A mower's grass box has a moulded plastic door that two arms per side carry upwards. On the door's right side wall, 5 mm thick, the arms' posts need a steel mounting.

Datum: the box's tipping axis; x forward, z up.

- Posts: two, 20 mm in diameter, parallel to the tipping axis, at (30, 438) and (−10, 209), welded to this part. They run on through 22 mm holes in the wall.
- Each post takes up to 200 N. The upper arm pulls 14 mm outside the wall, the lower one 33 mm.
- Wall: it has a crease at z = 310 and leans inwards 10° both above and below it.
- The door's front rim runs through x = 0 at z = 15 and slopes forwards 7.5° from the vertical. The part must stay behind the rim and within 70 mm of it.
- It's fixed from outside, with no tool behind the wall.
- Outdoors, frequent slamming; 1,000 a year.

The two posts sit on either side of the wall's crease. Separate plates would leave their spacing to the plastic, so one steel strip spans both. It's S235, 3 mm thick, with a single 20° bend that follows the crease.

The strip is 327 mm high and runs parallel to the rim, 4 mm behind it. It's about 46 mm wide at its ends and 62 mm at the crease. The wider middle gives the lower post's hole 9 mm of steel at its rear edge. Both post holes are 21 mm.

Four 5 mm blind rivets, set from outside and spread from z = 175 to 468, hold it flat against the wall. The lower arm's pull, 200 N at 33 mm, is only 6.6 N m, which the strip spreads along the wall.

It's laser cut flat, holes included, then bent once.

CAD program (CadQuery, mm):

```python
"""Right door plate."""

from math import cos, radians, sin, tan
import cadquery as cq

SHEET = 3
FLOOR = 15
CREASE = 310
HALF_W = 372
TUMBLE = 10
RAKE = 7.5
ARM_B = (30, 438)
ARM_C = (-10, 209)
DOOR_RIVETS = (175, 260, 365, 468)

LEAN = tan(radians(RAKE))
DOOR_PLATE = -20  # a line behind the door's rim; the rivets sit 8 further back


def flank(x, z, out=0):
    """The place on the catcher's right side wall at x and z, moved out, with z pointing out."""
    normal = (0, -cos(radians(TUMBLE)), sin(radians(TUMBLE)) * (1 if z > CREASE else -1))
    return cq.Plane(origin=(x, *flank_line(out, z, z)[0]), xDir=(1, 0, 0), normal=normal)


def rim(z, ahead):
    return (z - FLOOR) * LEAN + ahead, z


def flank_line(out, low, high):
    """The right side wall from low to high in the end view, moved out."""
    grow = out / cos(radians(TUMBLE))
    return [(abs(z - CREASE) * tan(radians(TUMBLE)) - HALF_W - grow, z) for z in (low, CREASE, high)]


def pierce(body, d, places):
    for place in places:
        body = body.cut(cq.Workplane(place).circle(d / 2).extrude(15, both=True))
    return body


def flank_strip(low, high, outline):
    """A strip folded over the crease of the side wall, cut to an outline in the side view."""
    skew = SHEET / 2 * sin(radians(TUMBLE))  # the ends are square to the sheet
    inner = flank_line(0, low + skew, high - skew)
    outer = flank_line(SHEET, low - skew, high + skew)
    strip = (
        cq.Workplane("YZ")
        .polyline(inner + outer[::-1])
        .close()
        .extrude(200, both=True)
        .edges(cq.selectors.NearestToPointSelector((0, *inner[1])))
        .fillet(1.25 * SHEET)
        .edges(cq.selectors.NearestToPointSelector((0, *outer[1])))
        .fillet(2.25 * SHEET)
    )
    return strip.intersect(cq.Workplane("XZ").polyline(outline).close().extrude(450, both=True))


plate = flank_strip(158, 485, [rim(140, -48), rim(140, -4), rim(500, -4), rim(500, -48), rim(CREASE, -66)])
plate = pierce(plate, 5.2, [flank(*rim(z, DOOR_PLATE - 8)) for z in DOOR_RIVETS])
plate = pierce(plate, 21, [flank(*point, SHEET / 2) for point in (ARM_B, ARM_C)])

result = plate
```
